- One beam on each side of a tracked robot holds a gearmotor, an idler wheel and the end of a cross member. The same part must serve left and right.
- Datum: beam centre, x along the beam, y up.
- Motor shaft, 4 mm, at (64, -8). It runs in a plain bearing of 5 mm outside diameter, pressed in from the outer face, which takes 61 N at stall.
- The motor's bracket lies on the inner face, with M4 screws at (64, 8) and (48, -8).
- Idler axle, 4 mm, at (-64, -8), loaded with 42 N, 11.6 mm outside the outer face. It must shift at least 4 mm towards the motor and 1 mm away.
- Cross member: M4 screws at (0, 0) and (-16, 0) on the left, (0, 0) and (16, 0) on the right, with 6.47 mm spigots 1.5 mm long.
- Between bracket and drive hub there is 8.6 mm. The track runs 29 mm from the axles, above, below and around them.
- Should also offer 4.2 mm holes on an 8 mm grid. 4,000 a year.

A constant section full of holes suits an extrusion, here 6063-T6, 24 x 8 mm, sawn to 144 mm. Three cells keep it light. Skins are 1.3 mm, and the webs between cells are 2.2 mm, so a 7 mm screw head over the 6 mm middle cell reaches the webs on both sides. Rows of three 4.2 mm holes repeat every 16 mm.

The end hole at (64, -8) is reamed to 5 mm for the bearing. Only the outer skin grips it, so 61 N presses with 61 / (5 x 1.3) = 9 MPa, which a polymer bearing stands.

At the other end a milled slot lets the axle move 4.5 mm in and 1.5 mm out.

The inner face has three seats, 2 mm deep. The middle one is round and locates; those 16 mm to each side are 0.6 mm longer, so they take up pitch error. A left beam uses one, a right beam the other.

The model, in CadQuery:

```python
"""Side beam."""

import cadquery as cq

GRID = 8
GRID_HOLE = 4.2
BEAM_W, BEAM_T = 3 * GRID, GRID
BEAM_PITCH = 2 * GRID
BEAM_SKIN = 1.3
CELL_W, MID_CELL_W, CELL_R = 5.6, 6, 0.4
BEAM_SLOT = 3.2
SIDE_LEN = 144
SEAT_D, SEAT_DEPTH, SEAT_SLACK = 6.5, 2, 0.6  # in the side beam: a round seat, and a long one on each side of it
SHAFT_HOLE = 5  # one hole of the side beam is reamed H7 for a flanged plain bearing 4 x 5 on the motor shaft
SLOT_SLACK, SLOT_TAKE_UP = 4.5, 1.5  # the idler slides in to close the track, and out to tension it


def beam_columns(length):
    """Where the rows of three holes stand along a beam."""
    return [-length / 2 + GRID + i * BEAM_PITCH for i in range(length // BEAM_PITCH)]


def beam_profile(length):
    """Three cells: the middle one opens to the beam's outer face (+z), the other two to its inner face."""
    cell_h = BEAM_T - 2 * BEAM_SKIN
    mid_cell = cq.Workplane("XY").box(length, MID_CELL_W, cell_h).edges("|X").fillet(CELL_R)
    side_cells = (
        cq.Workplane("XY")
        .pushPoints([(0, -GRID), (0, GRID)])
        .box(length, CELL_W, cell_h)
        .edges("|X")
        .fillet(CELL_R)
    )
    slots = (
        cq.Workplane("XY")
        .pushPoints([(0, 0, BEAM_T / 2), (0, -GRID, -BEAM_T / 2), (0, GRID, -BEAM_T / 2)])
        .box(length, BEAM_SLOT, BEAM_T / 2)
    )
    return (
        cq.Workplane("XY")
        .box(length, BEAM_W, BEAM_T)
        .edges("|X")
        .fillet(CELL_R)
        .cut(mid_cell)
        .cut(side_cells)
        .cut(slots)
        .edges("|X")
        .filter(lambda e: any(abs(abs(e.Center().y - y) - BEAM_SLOT / 2) < 0.01 for y in (-GRID, 0, GRID)))
        .fillet(CELL_R)
    )


def beam_holes(length):
    return [(x, y) for x in beam_columns(length) for y in (-GRID, 0, GRID)]


SHAFT_PLACE = (beam_columns(SIDE_LEN)[-1], -GRID)
SLOT_PLACE = (beam_columns(SIDE_LEN)[0] + (SLOT_SLACK - SLOT_TAKE_UP) / 2, -GRID)

bottom = cq.Workplane("XY", origin=(0, 0, -BEAM_T / 2))
holes = bottom.pushPoints(beam_holes(SIDE_LEN)).circle(GRID_HOLE / 2).extrude(BEAM_T)
shaft_hole = bottom.pushPoints([SHAFT_PLACE]).circle(SHAFT_HOLE / 2).extrude(BEAM_T)
idler_slot = (
    bottom.pushPoints([SLOT_PLACE])
    .slot2D(SLOT_SLACK + SLOT_TAKE_UP + GRID_HOLE, GRID_HOLE)
    .extrude(BEAM_T)
)

# Seats of the cross beam's spigots: the right beam uses one long seat, the left beam the other
round_seat = bottom.circle(SEAT_D / 2).extrude(SEAT_DEPTH)
long_seats = (
    bottom.pushPoints([(-BEAM_PITCH, 0), (BEAM_PITCH, 0)])
    .slot2D(SEAT_SLACK + SEAT_D, SEAT_D)
    .extrude(SEAT_DEPTH)
)

result = (
    beam_profile(SIDE_LEN)
    .cut(holes)
    .cut(shaft_hole)
    .cut(idler_slot)
    .cut(round_seat)
    .cut(long_seats)
)
```
